- Closes the underside of a robot arm's nose, round a turning steel nut, and hides six screw heads on Ø113.
- Datum: tool axis, and the flat underside of the aluminium ring that carries the nut.
- The ring has three M3 threads on Ø84, 6 mm deep.
- The nut's lower end, Ø36, passes down through the middle at up to 300 rpm.
- A Ø20 steel shaft slides through the nut and carries the tool. Below the nut a Ø40 collar is clamped on it, as its upper stop.
- The arm's wall surrounds the ring at Ø124 and ends 3 mm below it.
- No load. Dry air with some dust, and glue splashes from the work below.
- Comes off to reach the screws. 600 a year.

A thin flat disc does this job. Black ABS sheet, 1.5 mm thick, is cut to shape by laser and needs no paint. Should the disc be bent against the nut, plastic rubs on steel without scoring it.

The outside is Ø123, 0.5 mm short of the wall all round, and covers the six screw heads. The Ø38 hole leaves 1 mm round the turning nut: a narrow gap, though not a seal. It doesn't pass the shaft's Ø40 collar. To reach the six screws, run the shaft down first, then let the disc slide down it onto the collar. To take the disc right off, remove the tool and the collar, and zero the shaft's height again afterwards.

Three 3.4 mm holes take M3 button screws, which get 4.5 mm of thread. The disc lies inside the nose. The heads, 1.65 mm high, stand out 0.15 mm, which I accept.

The model, in FreeCAD:

```python
"""Nut cover. Its lower face lies at z = 0; its upper face, at z = 1.5, bears on the ring's underside."""

import math
import FreeCAD as App
import Part
from FreeCAD import Vector


def polar(r, angle):
    return r * math.cos(math.radians(angle)), r * math.sin(math.radians(angle))


def circle_of(d, count, start=0, x=0):
    """Evenly spaced places on a circle whose centre lies at x."""
    return [(x + u, v) for u, v in (polar(d / 2, start + 360 * k / count) for k in range(count))]


CLEAR = {3: 3.4, 4: 4.5, 5: 5.5, 6: 6.6, 8: 9}
THIN_T = 1.5
NOSE_RECESS = 124
SPLINE_NUT_END = 36
NUT_COVER_TAPS = circle_of(84, 3, 0)

cover = Part.makeCylinder((NOSE_RECESS - 1) / 2, THIN_T)
cover = cover.cut(Part.makeCylinder((SPLINE_NUT_END + 2) / 2, THIN_T))
for x, y in NUT_COVER_TAPS:
    cover = cover.cut(Part.makeCylinder(CLEAR[3] / 2, THIN_T, Vector(x, y, 0)))

result = cover
Part.show(result)
```
